The shaft of a 1 kW servo motor turns at up to 6,000 rpm and passes 14.3 N m peak, with 340 N radially at 20.5 mm and 200 N axially. Positions are from the mounting face, plus toward the output. The output end is 16 h6 to +35, with a 5 x 5 x 25 key 2 mm short of the tip and an M5 thread. An 18 mm lip seal runs from +3 to -4 in splashing oil, a 20 x 12 mm bearing from -6 to -18, and a rotor core of 22 mm bore from -23 to -86 with a 2.5 mm ring at each end. Then come an 18 mm brake hub from -98.5 to -110.5, a 0.5 mm dust disc against a 15 x 9 mm bearing from -128 to -137, and an encoder hub of 8 mm bore at the end, -145.5. DIN 471 circlips hold the front bearing and the brake hub, 5 x 5 mm keys 63 and 10 mm long sit in core and brake hub, and an M3 screw holds the encoder hub. Yearly need: 20,000.

Everything must slide on from one end or the other, so the diameters rise from both ends to a single 25 mm collar between front bearing and core. The collar stops both.

C45 bar is turned, the keyways are milled, and the seats are ground between centres left in the tapped ends. The seal track is induction hardened, as the lip would groove soft steel.

Peak torque gives 33 MPa in the keyed output end, counted as a 13 mm round, and the side load bends the 20 mm seat in the front bearing with 14 MPa. Both are low for C45, so the bores of the neighbours set the diameters.

The core's seat is 22.05 mm for a press fit, backed by a 63 mm keyway. A 21 mm neck lets the core pass and gives the brake hub its shoulder. The rear bearing clamps the dust disc against an 18 mm step.

CAD program (CadQuery, mm):

```python
"""Shaft."""

import math
import cadquery as cq

LEAD_IN = 0.5
EDGE_BREAK = 0.3
SLIP = 0.04  # on the diameter of a pilot
PRESS = 0.05  # rotor core on the shaft
BEARING_PRESS, KEY_PRESS = 0.01, 0.02  # k5 seats; P9 keyways
M3, M5 = 3, 5
PITCH = {M3: 0.5, M5: 0.8}
FRONT_BEARING = (20, 42, 12, 27)  # 6004: bore, outside, width, inner ring
REAR_BEARING = (15, 32, 9, 20.4)  # 6002
FRONT_BEARING_Z, REAR_BEARING_Z = -18, -137  # rear faces
OIL_SEAL = (18, 35, 7)  # DIN 3760
SHAFT_RING = (19, 24, 1.2)  # DIN 471 20
HUB_RING = (17, 22, 1.2)  # DIN 471 18
RING_PLAY = 0.1
STACK_L = 63
STACK_FRONT_Z = -23
STACK_Z = STACK_FRONT_Z - STACK_L
STACK_MID_Z = STACK_FRONT_Z - STACK_L / 2
SHAFT_D, SHAFT_TIP_Z, SHAFT_SHOULDER_Z = 16, 35, 5  # h6
KEY_W, KEY_L, KEY_SHORT, KEYWAY_DEPTH = 5, 25, 2, 3
KEY_Z = SHAFT_TIP_Z - KEY_SHORT - KEY_L / 2
TIP_THREAD, TIP_DRILL = 12, 15
FRONT_SEAT_Z = -3.2
COLLAR_D, CORE_SEAT_D, NECK_D, HUB_SEAT_D, STUB_D = 25, 22, 21, 18, 8  # the hub's seat is the 6002's abutment, 17 at least
STUB_Z, SHAFT_END_Z = -138, -145.5
STUB_THREAD, STUB_DRILL = 8, 10
BALANCE_T = 2.5
HUB_L = 12
HUB_Z = -110.5
HUB_KEY_L = 10
HUB_RING_Z = HUB_Z - RING_PLAY - HUB_RING[2]
SLINGER_T = 0.5
SLINGER_Z = REAR_BEARING_Z + REAR_BEARING[2]


def lean(length, draft):
    return length * math.tan(math.radians(draft))


def chamfered(corners):
    """A lathe outline (diameter, z), in which a third figure chamfers that corner."""
    points = []
    for k, (d, z, *size) in enumerate(corners):
        if not size:
            points.append((d, z))
            continue
        for other in (corners[k - 1], corners[(k + 1) % len(corners)]):
            share = size[0] / math.hypot((other[0] - d) / 2, other[1] - z)
            points.append((d + (other[0] - d) * share, z + (other[1] - z) * share))
    return points


def turned(corners):
    points = [(d / 2, z) for d, z in chamfered(corners)]
    return cq.Workplane("XZ").polyline(points).close().revolve(360, (0, 0, 0), (0, 1, 0))


def tapped_hole(d, depth, drill_depth):
    """A tapped blind hole with a 60 degree centre, going down from z = 0."""
    drill_d = d - PITCH[d]
    point = drill_depth + lean(drill_d / 2, 20)
    sink = LEAD_IN / math.tan(math.radians(30))
    return turned([(0, 0), (d + 2 * LEAD_IN, 0), (d, -sink), (d, -depth), (drill_d, -depth),
                   (drill_d, -drill_depth), (0, -point)])


FRONT_SEAT_FLOOR_Z = FRONT_BEARING_Z + FRONT_BEARING[2]
CORE_FRONT_Z, CORE_REAR_Z = STACK_FRONT_Z + BALANCE_T, STACK_Z - BALANCE_T - 2 * LEAD_IN
FRONT_STEPS = [(SHAFT_D, SHAFT_TIP_Z, SHAFT_SHOULDER_Z), (OIL_SEAL[0], SHAFT_SHOULDER_Z, FRONT_SEAT_Z),
               (FRONT_BEARING[0] + BEARING_PRESS, FRONT_SEAT_Z, FRONT_BEARING_Z)]
REAR_STEPS = [(STUB_D - SLIP / 2, SHAFT_END_Z, STUB_Z), (REAR_BEARING[0] + BEARING_PRESS, STUB_Z, SLINGER_Z + SLINGER_T),
              (HUB_SEAT_D - SLIP, SLINGER_Z + SLINGER_T, HUB_Z + HUB_L), (NECK_D, HUB_Z + HUB_L, CORE_REAR_Z),
              (CORE_SEAT_D + PRESS, CORE_REAR_Z, CORE_FRONT_Z)]
SHAFT_GROOVES = [(SHAFT_RING[0], FRONT_SEAT_FLOOR_Z, FRONT_SEAT_FLOOR_Z + SHAFT_RING[2] + RING_PLAY),
                 (HUB_RING[0], HUB_RING_Z - RING_PLAY, HUB_RING_Z + HUB_RING[2])]
KEYWAYS = [(SHAFT_D / 2 - KEYWAY_DEPTH, KEY_Z, KEY_L), (HUB_SEAT_D / 2 - KEYWAY_DEPTH, HUB_Z + HUB_L / 2, HUB_KEY_L),
           (CORE_SEAT_D / 2 - KEYWAY_DEPTH, STACK_MID_Z, STACK_L)]  # floor, middle, length
SHOULDERS = (SLINGER_Z + SLINGER_T, HUB_Z + HUB_L, CORE_REAR_Z)  # these keep their flat


def stepped(steps):
    return [corner for d, start, end in steps for corner in ((d, start, EDGE_BREAK if start in SHOULDERS else LEAD_IN), (d, end))]


tip_hole, stub_hole = tapped_hole(M5, TIP_THREAD, TIP_DRILL), tapped_hole(M3, STUB_THREAD, STUB_DRILL)
shaft = turned([(0, SHAFT_TIP_Z), *stepped(FRONT_STEPS), (COLLAR_D, FRONT_BEARING_Z), (COLLAR_D, CORE_FRONT_Z),
                *stepped(REAR_STEPS)[::-1], (0, SHAFT_END_Z)])
for d, z0, z1 in SHAFT_GROOVES:
    shaft = shaft.cut(cq.Workplane("XY", origin=(0, 0, z0)).circle(COLLAR_D / 2).circle(d / 2).extrude(z1 - z0))
for floor, z, length in KEYWAYS:
    shaft = shaft.cut(cq.Workplane("YZ", origin=(floor, 0, z)).slot2D(length, KEY_W - KEY_PRESS, 90).extrude(KEY_W))
# Tapped ends, with 60 degree centres for grinding
shaft = shaft.cut(tip_hole.translate((0, 0, SHAFT_TIP_Z)))
shaft = shaft.cut(stub_hole.rotate((0, 0, 0), (1, 0, 0), 180).translate((0, 0, SHAFT_END_Z)))

result = shaft
```
